- Upright behind the line where two cabinet doors meet: the doors seal against it, and their latches hook behind it.
- Datum: the line where the doors meet (x), the doors' outer face (depth), the top of the cabinet's sill (height).
- It stands between two ledges whose facing sides are at heights 10 and 1,512.
- Its front carries a foam strip 12 mm wide and must lie 29 mm deep. The doors squeeze the strip by 2 mm.
- Latch cams close at 49 mm depth, at height 581. They reach in from both sides to x ±11. The latch barrels fill x ±45 and beyond.
- A pull on the doors puts 100 N forward on it at the cams; the seal must stay shut.
- Sheltered, but damp. 20 a year.

Front face and cams fix the depth at 20 mm. The width is mine: it must pass the cam tips at 11 mm and stay off the barrels at 45 mm. A 50 mm tube reaches 25 mm each way, which gives the cams 10 mm of flat face to hold and leaves 20 mm to the barrels.

I use a 50 × 20 × 2 mm box section in S235, sawn to 1,502 mm and welded to both ledges. Stiffness matters more than strength here. With 100 N at the cams and the ends taken as hinged, it bows about 1.9 mm, just less than the seal's 2 mm squeeze. The welds make the real ends stiffer.

It needs no holes. The cams bear on the plain rear face, and the foam is glued to the front. Bare S235 would rust in the damp, so the bar is painted with the cabinet after welding, before the foam goes on.

The model, in build123d:

```python
"""Cabinet mullion: x across the doors, y up, z forward. The origin is the bar's middle, at depth 39 and height 761 from the brief's datum."""

from build123d import *

TUBE_H = 40
MULLION_W = 50
MULLION_T = 20
MULLION_WALL = 2
LEDGE_T = 10
CABINET_Z = 720
CABINET_T = 2
CABINET_DOOR_TOP = 2284
CABINET_SILL_TOP = CABINET_Z + CABINET_T + TUBE_H


def box_tube(section, w, h, wall, length):
    """Cold-formed hollow section, EN 10219, about its middle."""
    with BuildSketch(section) as profile:
        RectangleRounded(w, h, 2 * wall)
        RectangleRounded(w - 2 * wall, h - 2 * wall, wall, mode=Mode.SUBTRACT)
    extrude(profile.sketch, length / 2, both=True)


CABINET_MULLION_L = CABINET_DOOR_TOP - CABINET_SILL_TOP - 2 * LEDGE_T

with BuildPart() as bar:
    box_tube(Plane.ZX, MULLION_T, MULLION_W, MULLION_WALL, CABINET_MULLION_L)

result = bar.part
```
